We need the piece that closes the mouth of a telescopic lifting beam and carries the arm there. Take the arm's axis and the sleeve's end face as datum.

The sleeve is 65 x 65 x 4, the arm 55 square. Two track rollers, 35 in diameter and 19 wide each, run side by side under the arm on one 15 mm axle, 45 below the axis and 12.5 out from the sleeve. At full stroke they carry 18 kN; in wall use the arm leans sideways with about 17 kN instead. Closed, the arm's 5 mm side plates must stop 25 from the sleeve's end.

The second arm's stop tie, a 3 mm strip with a 9 mm hole, is screwed on here. Its contact face is 45.5 above the axis on one end of the beam and 81.5 below on the other; the screw is 12.5 out. Outdoor use, 80 a year.

The side plates fix the thickness at 25 mm, so this is a laser-cut S355 plate welded to the sleeve. One outline, 85 x 127, serves both ends: its top and bottom edges lie on the two tie faces, and each has an M8 thread through about 17 mm of steel.

The opening is 57 square, 1 mm clear of the arm all round. Below it a 39 mm well takes the 38 mm of rollers and leaves 1.5 mm under them. That leaves 23 mm of plate on each side for the axle, and 18 kN over 2 x 23 x 15 mm presses with 26 MPa.

Beside the arm the plate is 14 mm wide. As a beam fixed at both ends over 57 mm, it takes the sideways 17 kN at about 150 MPa.

Welding pulls the plate slightly, so the axle's seat is cut undersize and reamed to 14.97 afterwards, level with the sleeve. The axle then presses in.

The part in FreeCAD (millimetres):

```python
"""Mouth collar."""

import FreeCAD as App
import Part
from FreeCAD import Vector

X, Y = Vector(1, 0, 0), Vector(0, 1, 0)
M8 = 8
SLEEVE = 65
SLEEVE_WALL = 4
MOUTH_X = 850
COLLAR_W = 85
COLLAR_T = 25
ARM = 55
ARM_WALL = 8
ARM_BORE = ARM - 2 * ARM_WALL
ROLLER_D = 35
AXLE_SEAT = 14.97
MOUTH_ROLLER = (MOUTH_X + COLLAR_T / 2, -(ARM + ROLLER_D) / 2)  # distance along the beam from its middle, height from the arm's axis (y here)
TIE_T = 3
COLLAR_TOP, COLLAR_BOTTOM = SLEEVE - ARM_BORE / 2, TIE_T - SLEEVE - ARM_BORE / 2
SLEEVE_BORE, WELL_BOTTOM = SLEEVE - 2 * SLEEVE_WALL, MOUTH_ROLLER[1] - ROLLER_D / 2 - 1.5


def rounded_block(width, bottom, top, radius):
    """A block as thick as the collar, centred on x = 0, with rounded upright edges."""
    block = Part.makeBox(width, top - bottom, COLLAR_T, Vector(-width / 2, bottom, 0))
    upright = [e for e in block.Edges if e.BoundBox.ZLength > COLLAR_T / 2]
    return block.makeFillet(radius, upright)


collar = rounded_block(COLLAR_W, COLLAR_BOTTOM, COLLAR_TOP, 10)
collar = collar.cut(rounded_block(SLEEVE_BORE, -SLEEVE_BORE / 2, SLEEVE_BORE / 2, 8))
collar = collar.cut(rounded_block(ARM_BORE, WELL_BOTTOM, 0, 2))  # the rollers' well

# the axle's seat runs through both cheeks
collar = collar.cut(Part.makeCylinder(AXLE_SEAT / 2, COLLAR_W + 2, Vector(-COLLAR_W / 2 - 1, MOUTH_ROLLER[1], COLLAR_T / 2), X))

# tapped holes through the top and bottom walls; threads are plain at the major diameter
collar = collar.cut(Part.makeCylinder(M8 / 2, COLLAR_TOP - COLLAR_BOTTOM + 2, Vector(0, COLLAR_BOTTOM - 1, COLLAR_T / 2), Y))

result = collar.removeSplitter()
Part.show(result)
```
